- Job: keep a lead screw's ball bearing in its seat against the full pull of a syringe pump.
- Datum: the screw's axis and the floor of the recess round the bearing.
- Recess in an aluminium block: 44.6 × 26.6 mm with round ends, 3.7 mm deep. A moving pusher can touch the block's face, so nothing may stand out.
- Bearing: outer ring 22 mm across, 0.2 mm proud of the recess floor. The inner ring, up to 12 mm across, turns with the 8 mm screw and must not be touched.
- M3 threads in the floor, 15 mm each side of the axis along the recess.
- Load: up to 220 N, outwards from the bearing.
- Greasy, with some ethanol.
- Yearly need: 400.

A flat plate does this, laser cut from 3 mm 6061 and anodised. The only further cutting is two countersinks.

The outline is 44 × 26 mm with round ends, 0.3 mm clear of the recess all round. The 16 mm hole clears the turning inner ring by 2 mm and leaves a band of the outer ring to press on. Resting on the ring, the cap lies 0.5 mm below the block's face, and the sunk screw heads stay below it too.

The weakest section is beside the hole, where 10 mm of width is left. Each screw holds 110 N about 9 mm from the ring's pressure, so the stress is 110 × 9 / (10 × 3² / 6) = 66 MPa, well within 6061-T6. Each countersink keeps 3.6 mm of metal to the hole and to the end.

The 0.2 mm gap makes sure that the cap clamps the bearing. It also means that hard tightening would bend the cap, so the screws go in lightly, with thread lock.

The part in FreeCAD (millimetres):

```python
"""Bearing cap.

The screw's axis is at x = y = 0. z = 0 is the face that rests on the
bearing, 0.2 mm above the recess floor; z points out of the recess.
"""

import FreeCAD as App
import Part
from FreeCAD import Vector

CLEAR = {3: 3.4, 4: 4.5, 6: 6.6, 8: 9}
ABUTMENT_D = 16
CAP = (44, 26)
CAP_T = 3
CAP_SCREWS = [(-15, 0), (15, 0)]
COUNTERSINK_D = 6.8


def cap_outline():
    length, width = CAP
    r = width / 2
    x = length / 2 - r
    return Part.Wire([
        Part.LineSegment(Vector(-x, -r, 0), Vector(x, -r, 0)).toShape(),
        Part.Arc(Vector(x, -r, 0), Vector(x + r, 0, 0), Vector(x, r, 0)).toShape(),
        Part.LineSegment(Vector(x, r, 0), Vector(-x, r, 0)).toShape(),
        Part.Arc(Vector(-x, r, 0), Vector(-x - r, 0, 0), Vector(-x, -r, 0)).toShape(),
    ])


cap = Part.Face(cap_outline()).extrude(Vector(0, 0, CAP_T))
cap = cap.cut(Part.makeCylinder(ABUTMENT_D / 2, CAP_T + 2, Vector(0, 0, -1)))

# 90 degree countersinks: as deep as the radius grows
sink_depth = (COUNTERSINK_D - CLEAR[3]) / 2
for x, y in CAP_SCREWS:
    cap = cap.cut(Part.makeCylinder(CLEAR[3] / 2, CAP_T + 2, Vector(x, y, -1)))
    cap = cap.cut(Part.makeCone(CLEAR[3] / 2, COUNTERSINK_D / 2, sink_depth,
                                Vector(x, y, CAP_T - sink_depth)))

result = cap
Part.show(result)
```
